A motor-driven thumb turns on this shaft, and can also swing a little sideways on it. Distances are from the outer end of the shaft's bush, outward positive.

- The bush has an 8 mm bore and reaches from 0 to -10 mm.
- Inside, a gear hub with an 8 mm bore sits from -10.1 to -20.3 mm. A 2.5 mm cross pin at -12.5 mm drives it. Seen from the gear's end, the pin lies 77 degrees clockwise from the thumb's direction.
- Outside, the thumb's steel stem crosses the axis at 5.5 mm. It is 4.92 mm thick there and 7 mm deep along the shaft, and swings on a 3 mm pin square to stem and shaft, by up to 7 degrees toward the bush. It sticks out on both sides.
- On the side away from the thumb, a fixed guide wall runs nearly halfway round this end at 7.2 mm radius.
- Torque 3 N m, from 45 N at the thumb's tip.
- Sweat. 20 a year.

The stem has to pass right through the axis and swing, so the outer end becomes a fork. Its head is 13 mm in diameter, which clears the guide wall by 0.7 mm. A 5 mm slot, open on both sides, takes the stem with 0.08 mm of play.

The stem crosses close to the bush, so the slot's floor can be only 1 mm above the shoulder. The fork's root is the place to watch, and one reason for 17-4PH steel. Cracks would start there from sharp corners, so those of the slot's floor have a 0.5 mm radius, which the stem's rounded side clears.

The shank is turned to 7.96 mm to run in the bush. There 3 N m makes 30 MPa of torsion, and roughly three times that beside the cross hole, which this steel carries easily. The cross pin sees 3 N m / 8 mm = 375 N at each side. The fork's holes are 2.98 mm, so they grip the swing pin and the stem turns on it.

Sweat is the other reason for this steel: 42CrMo4 rusts in it, even when blackened, and a rusty shank would wear out the bush. The shaft is therefore made of 17-4PH stainless in condition H1025, which yields at about 1000 MPa and so is as strong. It is machined from bar already in that condition, so no heat treatment follows that could change its fits.

CAD program (CadQuery, mm):

```python
"""Thumb shaft, with its fork downward: the bush's outer end lies at Z = -21, outward is -Z, and the thumb points along +X."""

import math
import cadquery as cq

RUN = 0.04  # play of a journal, off the shaft
PIN_GRIP = 0.02  # a hole that grips a stock dowel is made so much under its size
LEAD = 0.3  # lead-in of seats and shaft ends
THUMB_SHAFT_D = 8
CROSS_PIN_Z = -8.5
CROSS_PIN_TURN = -77
CROSS_PIN_D = 2.5
BOSS_END, FORK_Z, SWING_Z, FORK_END = -21, -22.1, -26.5, -31
FORK_D, FORK_SLOT, SWING_PIN_D = 13, 5, 3
FORK_ROOT_R = 0.5  # corners of the slot's floor, where cracks would start


def cross_hole(turn, z, d, length):
    """A pin's hole straight through the upright axis."""
    way = (math.cos(math.radians(turn)), math.sin(math.radians(turn)), 0)
    plane = cq.Plane(origin=(0, 0, z), xDir=(0, 0, 1), normal=way)
    return cq.Workplane(plane).circle(d / 2).extrude(length / 2, both=True)


# Made of 17-4PH stainless steel, condition H1025
fork = (
    cq.Workplane("XY", origin=(0, 0, FORK_END))
    .circle(FORK_D / 2)
    .extrude(BOSS_END - 0.1 - FORK_END)
    .faces("<Z or >Z")
    .edges()
    .chamfer(LEAD)
)
journal = (
    cq.Workplane("XY", origin=(0, 0, BOSS_END - 0.1))
    .circle((THUMB_SHAFT_D - RUN) / 2)
    .extrude(0.1 - BOSS_END)
    .faces(">Z")
    .edges()
    .chamfer(LEAD)
)
slot = (
    cq.Workplane("XY", origin=(0, 0, FORK_END))
    .box(20, FORK_SLOT, FORK_Z - FORK_END, centered=(True, True, False))
    .faces(">Z")
    .edges("|X")
    .fillet(FORK_ROOT_R)
)

shaft = (
    fork.union(journal)
    .cut(slot)
    .cut(cross_hole(90, SWING_Z, SWING_PIN_D - PIN_GRIP, 2 * FORK_D))
    .cut(cross_hole(CROSS_PIN_TURN, CROSS_PIN_Z, CROSS_PIN_D, 2 * THUMB_SHAFT_D))
)

result = shaft
```
